The tube that leads ions from atmospheric pressure into the vacuum of a mass spectrometer. Users draw it out and clean it in an ultrasonic bath.

Distances from the stop at its vacuum end:

- Stop: a shoulder 5 mm inside, in a metal cap bored 6.6. A small spring touches the tube's end there and carries its voltage.
- O-ring 6 × 2 in a seat of 9.7 mm bore, about 21 mm along. The tube is pushed through it by hand.
- Hot nitrogen, up to 350 °C, flows round the tube inside a sleeve of 7.2 mm bore.
- Entrance at 180 mm, in a sprung metal cap bored 6.45.
- The two ends stand up to 4.5 kV apart.
- It may pass at most 1 L/min of nitrogen (viscosity 0.03 mPa·s when hot) from 1 bar into vacuum.
- Touches water, methanol and acetonitrile. 500 a year, plus spares.

The ends differ by 4.5 kV and the gas is at 350 °C, which rules out metal and plastics. Drawn borosilicate tube insulates, stands the heat and solvents, and comes with a smooth bore. It is cut to 180 mm and annealed.

The outside is 6.5 mm. In the 9.7 mm seat that squeezes the 2 mm ring to 1.6 mm, or 20%.

The bore is 0.5 mm. Laminar flow is π·r⁴·p/(16·μ·L) = 1.4 × 10⁻⁵ m³/s, or 0.85 L/min. Flow grows with the fourth power, so 0.55 mm would pass 1.25 L/min, too much.

Both ends are ground to a slim bevel, 0.5 mm across and 1.4 mm along. It leads the glass through the O-ring without cutting it, and leaves an end face of 5.5 mm to rest on the stop.

The ends are plated, so that spring and cap make contact with the glass.

The model, in build123d:

```python
"""Capillary."""

from build123d import *

CAPILLARY_L = 180
CAPILLARY_D = 6.5
CAPILLARY_BORE = 0.5
BEVEL = (0.5, 1.4)


def turned(*profile):
    """A profile of (r, z) revolved about z; a third number rounds that corner."""
    with BuildPart() as p:
        with BuildSketch(Plane.XZ) as s:
            Polygon(*[point[:2] for point in profile], align=None)
            for r, z, radius in (point for point in profile if len(point) == 3):
                fillet(s.vertices().sort_by_distance((r, z, 0))[0], radius)
        revolve(axis=Axis.Z)
    return p.part


with BuildPart() as p:
    r, (across, along) = CAPILLARY_D / 2, BEVEL
    add(turned((0, 0), (r - across, 0), (r, along), (r, CAPILLARY_L - along), (r - across, CAPILLARY_L), (0, CAPILLARY_L)))
    Hole(CAPILLARY_BORE / 2)

result = p.part
```
